On a network card, a controller chip gives off 2.9 W through a bare 10 x 10 mm die, whose top is 2.6 mm above the board, and this part must pass that heat to air of 55 °C moving along the card at 1.5 m/s, keeping the die below 105 °C. A spring strap 6.4 mm wide, running lengthwise over the die's centre, presses the part down with up to 40 N and must keep it from sliding sideways; the strap's legs come down 17.25 mm either side of that centre. Parts may stand 14.47 mm above the board, this one may weigh 12 g, and 100,000 are needed a year.

The die may rise 50 K at 2.9 W, so anything better than 17 K/W will do. A small finned plate should manage that, but it has to be tested.

I use 6063 aluminium, extruded, sawn and black anodised. The part weighs 8.5 g; copper would weigh 28 g. It is 34.25 mm long, which leaves about 0.1 mm to each leg of the strap, so the legs locate it lengthwise.

Fourteen fins stand 3 mm high on a 2 mm base. The gaps are 1.45 mm at the root, shallow enough to extrude easily, and the fins taper from 1.1 to 0.85 mm.

A channel 7.2 mm wide is milled across all the fins. The strap lies flat on the base there, right over the die, and the cut fin ends hold it with 0.4 mm of play each side. The fins stand across the airstream, which costs some cooling. Two ledges, 1.6 mm high, finish the sides.

The part in CadQuery (millimetres):

```python
"""Heat sink."""

import cadquery as cq

SINK_W, SINK_H, BASE_T, LEDGE_T, FINNED_W, CHANNEL_W = 35.0, 5.0, 2.0, 1.6, 28.0, 7.2
FINS, FIN_PITCH, FIN_ROOT, FIN_TIP, FIN_R = 14, 2.55, 1.1, 0.85, 0.4
SINK_L = (FINS - 1) * FIN_PITCH + FIN_ROOT
ON_FLOOR = (True, True, False)


def sink_section():
    """The extruded section as corners (y, z): a base, and tapered fins."""
    corners = []
    for k in range(FINS):
        y = (k - (FINS - 1) / 2) * FIN_PITCH
        corners += [(y - FIN_ROOT / 2, BASE_T), (y - FIN_TIP / 2, SINK_H),
                    (y + FIN_TIP / 2, SINK_H), (y + FIN_ROOT / 2, BASE_T)]
    return [(-SINK_L / 2, 0), *corners, (SINK_L / 2, 0)]


def is_rounded(edge):
    """All long edges are round, except where the outer fins meet the sides of the base."""
    c = edge.Center()
    return abs(c.z - BASE_T) > 1e-4 or abs(c.y) < SINK_L / 2 - 1e-4


sink = (
    cq.Workplane("YZ")
    .polyline(sink_section())
    .close()
    .extrude(SINK_W / 2, both=True)
    .edges("|X")
    .filter(is_rounded)
    .fillet(FIN_R)
)

channel = cq.Workplane("XY", origin=(0, 0, BASE_T)).box(CHANNEL_W, SINK_L, SINK_H, centered=ON_FLOOR)

ledges = (
    cq.Workplane("XY", origin=(0, 0, LEDGE_T))
    .rarray((SINK_W + FINNED_W) / 2, 1, 2, 1)
    .box((SINK_W - FINNED_W) / 2, SINK_L, SINK_H, centered=ON_FLOOR)
)

result = sink.cut(channel).cut(ledges)
```
